A toy robot's left lower leg and foot are one hollow body in two halves; this is the outer one. Datum: the knee axis at the middle plane. The floor is 90 below; mm.
- Inner half: 2 mm screws from its side, through the knee axis and at (6.3 ahead, 49 below), (32.4 ahead, 77 below) and (32.3 behind, 68 below). Its sockets take this half's screw posts 0.8 deep. Its four seam pins, Ø1.6 and 2 long, stand at (12.8 ahead, 19 below), (25.8 behind, 31 below), (20 ahead, 61.4 below) and (36.7 behind, 80 below).
- Thigh: a tongue 16 thick with a Ø7.4 bore at the knee.
- Link: 4 thick, on the inner half's Ø5 pin, 11 behind the knee; the pin ends 4.5 past the plane.
- Drive unit: located by Ø4.4 pegs 18 ahead and 22 behind, 80 below, with shoulders 12.9 and tips 14.9 out. Its Ø20 tyres, on 16 wide rims, stand on the floor at the same places.
- The robot may rock back and must be caught at once. It also stands on this heel with the leg tilted 30°, toe up.
- Foot push: 25 N. Yearly: 200,000.

I mould the half in ABS with a 1.8 mm wall, drawn outward. Cored like the rest, the wall under the proud toe cap and heel band would be 3.2 mm, which takes about three times as long to cool and sinks. So the inside is cored 1 mm deeper there, which leaves 2.2 mm. The deeper coring stops 2 mm inside the edges of cap and band, or only 0.8 mm of wall would be left where the outside steps back. In that 2 mm strip the wall is still 3.2 mm straight through, but no ball over 2.5 mm fits in it. Thigh, link and tyres all need ways through the edge where the halves meet. These openings lean 3°, so that the mould's steel can close on steel there without scraping.

The knee pin is moulded on. It is 7.2 mm at the middle plane and thickens outward, with a screw pilot in it, so one screw clamps the halves through the joint. The link's pin gets a 5.15 mm socket and is held at both ends. Sockets of 4.5 mm take the drive's pegs, and their rims meet its shoulders, so the drive needs no screws of its own. The other screw posts are tied to the wall by webs, 0.8 mm thick at the free edge and up to 1.0 mm where they meet the wall, under 60% of it. Webs of 2.4 mm would be thicker than the wall itself, and would leave sink marks on the outside of the leg.

The sole lies 2 mm above the floor, so only the tyres touch. Behind the rear tyre a heel pad drops to 0.7 mm and catches the robot early. The heel is bevelled at 30°, so the tilted leg stands on a face and not on an edge.

The part in CadQuery (millimetres):

```python
"""Left shin outer."""

import math
import cadquery as cq

WALL = 1.8  # the shells' inside corners are left sharp
DRAFT, BOSS_DRAFT, PIN_DRAFT = 1, 0.8, 0.65
SHUT_DRAFT = 3  # at the openings of shins and gear case, where steel shuts on steel
SPIGOT = 0.8  # how far a screw boss enters the other shell
SMALL = dict(long=6, pilot=1.52, boss=4.0, floor=1.3)  # bosses for 2 x 6 tapping screws
SEAM_PIN, SEAM_BOSS = (1.6, 2), 3.6  # pins along the seams keep the shells flush
FAR_PLAY, SLOTTED_FROM = 0.3, 30  # torso and shin halves locate at neck and knee; sockets further off allow for unequal shrinkage
ROCKER_TURN = -7.5
CROUCH = 15  # degrees that both thighs slant forward in the pose where this leg stands on its heel
THIGH, SHIN = 50, 90  # hip to knee, knee to floor
HIP_RATIO = 1.42  # the thighs swing this many degrees, in opposite ways, for each degree that the bar between them turns
HIP = (CROUCH + HIP_RATIO * ROCKER_TURN, CROUCH - HIP_RATIO * ROCKER_TURN)
HIP_Z = SHIN + THIGH * math.cos(math.radians(HIP[0]))
KICK_RANGE = 30
CRANK = 11
LINK_PIN = 5
LINK_T, LINK_EYE = 4, 8.6
KNEE_D, KNEE_X, KNEE_RING, KNEE_PIN = 18.6, 15.4, 14.8, 7.2
KNEE_W = 16
KNEE_COVER = 16
SHIN_TOP = -5
SHIN_ROWS = [(-68, -12, 26, 17, 2.5), (-54, -11, 29, 17.4, (2.4, 2.9)), (-40, -11, 30.5, 17.3, (2.4, 2.9)), (-27, -13, 26.5, 16.3, 2.7), (-14, -16.6, 18, 14.9, (3.5, 3)), (-2, -19.2, 12.5, 14.4, (4.6, 3.6))]
SOLE = 2  # the tyres stand this far proud
HEEL_CLEAR, HEEL_W = 0.7, 16  # the heel drops behind the rear tyre, and catches the robot when it rocks back
FOOT_ROWS = [(1 - SHIN, -34.5, 36.5, 17.6, (2.8, 4.5)), (5 - SHIN, -38.3, 39.5, 20.8, (2.8, 4.5)), (18 - SHIN, -36.8, 38.2, 20.3, (2.8, 4.5)), (36 - SHIN, -29, 32.5, 17.3, (2.8, 4.5))]
INSTEP_ROWS = [(-44, -110, 25 - SHIN, 44, 2), (-28, -110, 29.5 - SHIN, 44, 2), (-10, -110, 32 - SHIN, 44, 2), (15, -110, 31.5 - SHIN, 44, 2), (44, -110, 30.5 - SHIN, 44, 2)]  # y, z, z
BUMPER = 1.4  # toe cap and heel band stand proud
BUMPER_WALL, BUMPER_INSET = 2.2, 2  # the room is cored deeper behind them, and that stops short of their edges
TOE_CAP = [(-46, -SHIN), (-46, 17.4 - SHIN), (-9, 19.5 - SHIN, 20), (9, -SHIN)]
HEEL_BAND = [(46, -SHIN), (46, 16.5 - SHIN), (27, 16.5 - SHIN, 4), (21, -SHIN)]
ANKLE, ANKLE_D, ANKLE_X, ANKLE_RING = (22, -57.5), 21.5, 23, 16.8
FOOT_RING, FOOT_RING_D = (-6, 10 - SHIN), 8
CALF_FIELDS = [[(2, -25, 2), (10, -22.5, 3), (19, -29, 3), (13, -36.5, 3), (3, -35, 2)], [(0, -43.5, 1.5), (11, -41, 3), (20, -39.5, 1), (12, -48.5, 4), (1, -50, 1.5)]]  # sunk on the outer side
LUG = [(4.4, -14), (4.4, 1.8), (16.5, 6.6, 2), (19, -4, 12), (15, -16)]  # behind the knee, for the link
SHIN_SCREWS = [(-6.3, 41 - SHIN), (-32.4, 13 - SHIN), (32.3, 22 - SHIN)]
SHIN_PINS = [(-12.8, -19), (25.8, -31), (-20, -61.4), (36.7, -80)]
TYRE_D = 20
RIM_W = 16
WHEELS = [(-18, TYRE_D / 2), (22, TYRE_D / 2)]
CASE_BULGE = 12.9
CASE_PEG = (4.4, 14.9)
X, Y, Z = cq.Vector(1, 0, 0), cq.Vector(0, 1, 0), cq.Vector(0, 0, 1)
FAR = 45


def tan(degrees):
    return math.tan(math.radians(degrees))


def polar(r, degrees, at=(0, 0)):
    return at[0] + r * math.cos(math.radians(degrees)), at[1] + r * math.sin(math.radians(degrees))


def rect(u0, u1, v0, v1, *radius):
    return [(u0, v0, *radius), (u1, v0, *radius), (u1, v1, *radius), (u0, v1, *radius)]


def outline(points, grow=0.0):
    """A closed wire through corners (u, v) or (u, v, radius), grown outward."""
    corners = [cq.Vector(*p[:2]) for p in points]
    ring = list(zip(corners[-1:] + corners[:-1], corners, corners[1:] + corners[:1]))
    turn = math.copysign(1, sum(b.x * c.y - c.x * b.y for _, b, c in ring))
    bends = []
    for (a, b, c), point in zip(ring, points):
        come, go = (b - a).normalized(), (c - b).normalized()
        tip = b + (come + go).cross(Z) * (turn * grow / (1 + come.dot(go)))
        r = max(point[2] + math.copysign(1, come.cross(go).z * turn) * grow, 0.15) if len(point) > 2 else 0
        half = math.acos(come.dot(go)) / 2
        bends.append((tip - come * (r * math.tan(half)), tip + (go - come).normalized() * (r / math.cos(half) - r), tip + go * (r * math.tan(half))))
    edges = []
    for bend, following in zip(bends, bends[1:] + bends[:1]):
        if (bend[0] - bend[2]).Length > 1e-6:
            edges.append(cq.Edge.makeThreePointArc(*bend))
        edges.append(cq.Edge.makeLine(bend[2], following[0]))
    return cq.Wire.assembleEdges(edges)


def slab(points, start, end, draft=DRAFT, grow=0.0):
    """An outline extruded along x from start to end; it narrows by the draft, or widens if that is negative."""
    levels = [(start, grow), (end, grow - abs(end - start) * tan(draft))]
    return cq.Solid.makeLoft([outline(points, g).moved(cq.Location(cq.Plane.named("YZ", (x, 0, 0)))) for x, g in levels], True)


def turned(at, profile):
    """A profile of (radius, x) revolved about the x direction through a point (y, z)."""
    c, s = polar(1, 37)
    plane = cq.Plane(origin=(0, *at), xDir=(0, c, s), normal=(0, s, -c))
    return cq.Workplane(plane).polyline(profile).close().revolve(360, (0, 0, 0), (0, 1, 0)).val()


def peg(at, d, start, end, draft=0.0):
    """A round from start to end, d across at its start; it narrows by the draft, or widens if that is negative."""
    return turned(at, [(0, start), (d / 2, start), (d / 2 - abs(end - start) * tan(draft), end), (0, end)])


def ring(at, d, width, start, end):
    """A raised ring with sloping flanks."""
    return turned(at, [(d / 2 - width - 0.4, start), (d / 2 + 0.4, start), (d / 2 - 0.1, end), (d / 2 - width + 0.1, end)])


def section(row, axes, lean, base):
    """Half an outline across a shell: from lo to hi along the parting, high out of it; fullness 2 is an ellipse, 4 nearly square."""
    at, lo, hi, high, n_lo, n_hi = row
    middle, half, lean = (lo + hi) / 2, (hi - lo) / 2, min(lean * high, 0.3 * (hi - lo))
    fine = []
    for k in range(201):
        c, s, n = math.cos(k * math.pi / 200), math.sin(k * math.pi / 200) * (k < 200), n_hi if k < 100 else n_lo
        fine.append((middle + (half - lean * s ** (2 / n)) * math.copysign(abs(c) ** (2 / n), c), base + (high - base) * s ** (2 / n)))
    run = [0]
    for a, b in zip(fine, fine[1:]):
        run.append(run[-1] + math.dist(a, b))
    flat, i = [fine[0]], 0
    for k in range(1, 16):
        s = run[-1] * k / 16
        while run[i + 1] <= s:
            i += 1
        flat.append([p + (q - p) * (s - run[i]) / (run[i + 1] - run[i]) for p, q in zip(fine[i], fine[i + 1])])
    flat.append(fine[-1])
    points = [axes[0] * at + axes[1] * u + axes[2] * v for u, v in flat]
    ways = [(axes[2] * (way * high) - axes[1] * lean).normalized() * (run[-1] / 16) for way in (1, -1)]
    spline = cq.Edge.makeSpline(points, tangents=ways, parameters=list(range(17)), scale=False)
    return cq.Wire.assembleEdges([spline, cq.Edge.makeLine(points[-1], points[0])])


def even(rows, count):
    """Rows at even steps, on curves that pass through the given ones without overshooting."""
    steps = [math.hypot(b[0] - a[0], max(abs(v - u) for u, v in zip(a[1:4], b[1:4]))) for a, b in zip(rows, rows[1:])]
    rates = [[(v - u) / h for u, v in zip(a, b)] for a, b, h in zip(rows, rows[1:], steps)]
    slopes = [rates[0], *([2 * p * q / (p + q) if p * q > 0 else 0 for p, q in zip(a, b)] for a, b in zip(rates, rates[1:])), rates[-1]]
    out = []
    for i in range(count):
        s, k = i * sum(steps) / (count - 1), 0
        while k < len(steps) - 1 and s > steps[k]:
            s, k = s - steps[k], k + 1
        t, h = s / steps[k], steps[k]
        out.append([(1 + 2 * t) * (1 - t) ** 2 * a + t * (1 - t) ** 2 * h * p + t * t * (3 - 2 * t) * b + t * t * (t - 1) * h * q for a, b, p, q in zip(rows[k], rows[k + 1], slopes[k], slopes[k + 1])])
    return out


def half(rows, axes, grow=0.0, past=0.0, count=0):
    """One half of a sculpted body through rows (place, lo, hi, high, fullness) along axes[0]; axes[2] points out of the parting.
    grow offsets its surface; a room reaches past the parting; without a count of sections the rows are creases."""
    rows = [(*r[:4], *(r[4] if isinstance(r[4], tuple) else (r[4], r[4]))) for r in rows]

    def near(rows, k):
        return rows[max(k - 1, 0)], rows[min(k + 1, len(rows) - 1)]

    def steep(a, b, i):
        return math.hypot(1, (b[i] - a[i]) / (b[0] - a[0]))

    rows = [(r[0], *(r[i] + way * grow * steep(*near(rows, k), i) for i, way in ((1, -1), (2, 1), (3, 1))), *r[4:]) for k, r in enumerate(rows)]
    rows = even(rows, count) if count else rows
    return cq.Solid.makeLoft([section(r, axes, tan(1.5) * min(steep(*near(rows, k), 2), 4), -past) for k, r in enumerate(rows)], not count)


def tube(at, d, bore, start, end, draft=BOSS_DRAFT):
    """A cored boss that thickens from its free end at start."""
    long = abs(end - start)
    return turned(at, [(bore / 2, start), (d / 2, start), (d / 2 + long * tan(draft), end), (bore / 2 - long * tan(PIN_DRAFT), end)])


def rib(points, start, end):
    """A rib that thickens from its free edge at start."""
    return slab(points, start, end, -BOSS_DRAFT)


def tied(at, size, toward, web=2.4):
    """The boss that a screw bites into, with a web to the wall that lies toward an angle."""
    corners = [polar(across, toward + 90, polar(along, toward, at)) for along, across in rect(1.2, 9, -web / 2, web / 2)]
    return tube(at, size["boss"], size["pilot"], 0, FAR).fuse(rib(corners, 0.6, 25))


def seam_socket(at):
    """Far from the knee, which locates the shells, it is a slot that points there."""
    d, deep = SEAM_PIN[0] + 0.1, SEAM_PIN[1] + 0.4
    if math.hypot(*at) < SLOTTED_FROM:
        return peg(at, d, -1, deep)
    bearing = math.degrees(math.atan2(-at[1], -at[0]))
    return cq.Workplane("YZ", origin=(-1, *at)).slot2D(d + FAR_PLAY, d, bearing).extrude(deep + 1).val()


def reach(grow):
    """Rooms run 1 past the parting."""
    return 1.0 if grow <= -1 else 0.0


def sideways(points, grow=0.0):
    """A cut across a limb, which opens toward its side."""
    return slab(points, -2, 30, -DRAFT, -grow - 2 * tan(DRAFT))


def limb(rows, grow=0.0, count=0):
    return half(rows, (Z, Y, X), grow, reach(grow), count)


def sector(r, start, end, at=(0, 0)):
    """Corners that carry an arc of radius r from one angle to another."""
    step = (end - start) / 2
    return [polar(r, start, at), *[(*polar(r / math.cos(math.radians(step / 2)), start + step * k, at), r - 1.5) for k in (0.5, 1.5)], polar(r, end, at)]


def shin_skin(grow=0.0):
    return limb(SHIN_ROWS, grow, count=14)


def foot_body(grow=0.0):
    # the instep meets the flanks in a crease
    return limb(FOOT_ROWS, grow).intersect(half(INSTEP_ROWS, (Y, Z, X), grow, 2, count=8))


def shin_body(grow=0.0):
    base, r, x = -reach(grow), ANKLE_D / 2 + grow, ANKLE_X + grow
    calf = shin_skin(grow).cut(sideways(rect(-30, 30, SHIN_TOP, 10), grow))
    ankle = turned(ANKLE, [(0, base), (r + 0.6, base), (r, x - 3), (r - 1.6, x), (0, x)])
    return calf.fuse(foot_body(grow), ankle, slab(LUG, base, KNEE_W / 2 + 0.7 + grow, 2, grow))


def bevel(z):
    """The heel is bevelled where it stands on the floor when the leg is kicked: its y at a height."""
    return (HIP_Z - THIGH * math.cos(math.radians(HIP[1]))) / math.sin(math.radians(KICK_RANGE)) + z / tan(KICK_RANGE)


def under_sole(grow=0.0):
    sole = SOLE - SHIN
    heel = bevel(sole)
    return sideways([(-60, -110), (60, -110), (60, sole + (60 - heel) * tan(KICK_RANGE)), (heel, sole), (-60, sole)], grow)


KNEE_CHEEK = KNEE_W / 2 + 0.25


def shin_openings():
    """The ways for the thigh's tongue, the link and the tyres, and a notch in the sole below each axle. Each has its size at its far end, and widens toward the seam."""
    low, back, axle_x = SOLE - SHIN, CRANK + LINK_EYE / 2 + 0.5, RIM_W / 2 + 4
    tongue = [(6.6, -12), (6.6, 1), (8.9, 3.3), (8.9, 10), (-KNEE_COVER, 10), *sector(KNEE_COVER + 0.4, 170, 250)]
    link = [(4, -3), (back, -3), (back, 2.6), (20, 2.6), (20, 9), (4, 9)]
    tyres = [[(y - 7.5, low - 1), (y + 7.5, low - 1), (y + 7.5, low + 0.9), (y + 9.3, low + 2.7), (y - 9.3, low + 2.7), (y - 7.5, low + 0.9)] for y, _ in WHEELS]
    axles = [rect(y - 1, y + 1, low - 0.5, low + 2.5) for y, _ in WHEELS]
    ways = [(tongue, KNEE_CHEEK), (link, LINK_T / 2 + 0.15), *[(way, RIM_W / 2 + 0.6) for way in tyres], *[(way, axle_x) for way in axles]]
    return [slab(way, end, -1, -SHUT_DRAFT) for way, end in ways]


def shin_shell(*standing):
    cheek, r, axles = KNEE_CHEEK, KNEE_D / 2, [(y, h - SHIN) for y, h in WHEELS]
    bumpers = limb(FOOT_ROWS, BUMPER)
    shell = shin_body().fuse(*[bumpers.intersect(slab(edge, -1, 30)) for edge in (TOE_CAP, HEEL_BAND)]).clean()
    shell = shell.cut(under_sole()).clean()

    # cored out, leaving the bosses and ribs that stand in the room
    sockets = [tube(at, CASE_PEG[0] + 2.6, CASE_PEG[0] + 0.1, CASE_BULGE + 0.05, FAR) for at in axles]
    hubs = [rib(rect(CRANK - 5, CRANK + 4, -4, 9, 1), LINK_T / 2 + 0.15, 10), peg((0, 0), KNEE_D + 0.1, cheek + 0.05, FAR, -DRAFT)]
    seam_bosses = [peg(at, SEAM_BOSS, 0, FAR, -BOSS_DRAFT) for at in SHIN_PINS]
    deeper = half(FOOT_ROWS, (Z, Y, X), BUMPER - BUMPER_WALL, 2)
    room = shin_body(-WALL).fuse(*[deeper.intersect(slab(edge, -1, 30, DRAFT, -BUMPER_INSET)) for edge in (TOE_CAP, HEEL_BAND)])
    room = room.cut(under_sole(-WALL)).cut(*hubs, *sockets, *seam_bosses, *standing)
    shell = shell.cut(room).clean()
    shell = shell.cut(*[seam_socket(at) for at in SHIN_PINS]).clean()

    # knee
    shell = shell.fuse(turned((0, 0), [(0, cheek), (r, cheek), (r - 0.1, KNEE_X - 1), (r - 1.1, KNEE_X), (0, KNEE_X)])).clean()
    shell = shell.cut(peg((0, 0), KNEE_D - 2 * WALL, -1, KNEE_X - WALL, BOSS_DRAFT)).clean()
    shell = shell.cut(*shin_openings()).clean()
    shell = shell.fuse(peg((0, 0), KNEE_PIN, 0, KNEE_X - 1, -BOSS_DRAFT)).clean()
    shell = shell.fuse(ring((0, 0), KNEE_RING, 1.7, KNEE_X - 0.1, KNEE_X + 0.6), ring(ANKLE, ANKLE_RING, 2.2, ANKLE_X - 0.1, ANKLE_X + 0.6)).clean()

    # heel
    low, heel, ramp = SOLE - SHIN, HEEL_CLEAR - SHIN, WHEELS[1][0] + 8
    return shell.fuse(slab([(ramp, low + 0.3), (ramp + 2.2, heel), (bevel(heel) - 0.1, heel), (bevel(low) - 0.5, low + 0.3)], 0, HEEL_W / 2, PIN_DRAFT)).clean()


def make_left_shin_outer():
    shin = shin_shell(*[tied(at, SMALL, 180 * (at[0] < 0), web=0.8) for at in SHIN_SCREWS])  # the webs thicken to 1.0 at most at the wall

    # the posts enter the other shell, and their pilot holes are cleared
    posts = [*SHIN_SCREWS, (0, 0)]
    shin = shin.fuse(*[peg(at, SMALL["boss"] - 0.1, -SPIGOT, 0.5, -DRAFT) for at in posts]).clean()
    shin = shin.cut(*[peg(at, SMALL["pilot"] + 0.08, -2, SMALL["long"] - SMALL["floor"], PIN_DRAFT) for at in posts]).clean()
    shin = shin.cut(peg((0, 0), SMALL["pilot"], 0, KNEE_X - WALL, PIN_DRAFT)).clean()
    shin = shin.cut(peg((CRANK, 0), LINK_PIN + 0.15, 0, 6.5, BOSS_DRAFT)).clean()
    shin = shin.fuse(ring(FOOT_RING, FOOT_RING_D, 1.2, 20.2, 22.7)).clean()  # it starts within the toe cap's wall
    floor = shin_skin(-0.45)
    return shin.cut(*[slab(field, 11, 19, -3).cut(floor) for field in CALF_FIELDS]).clean()


result = cq.Workplane(obj=make_left_shin_outer())
```
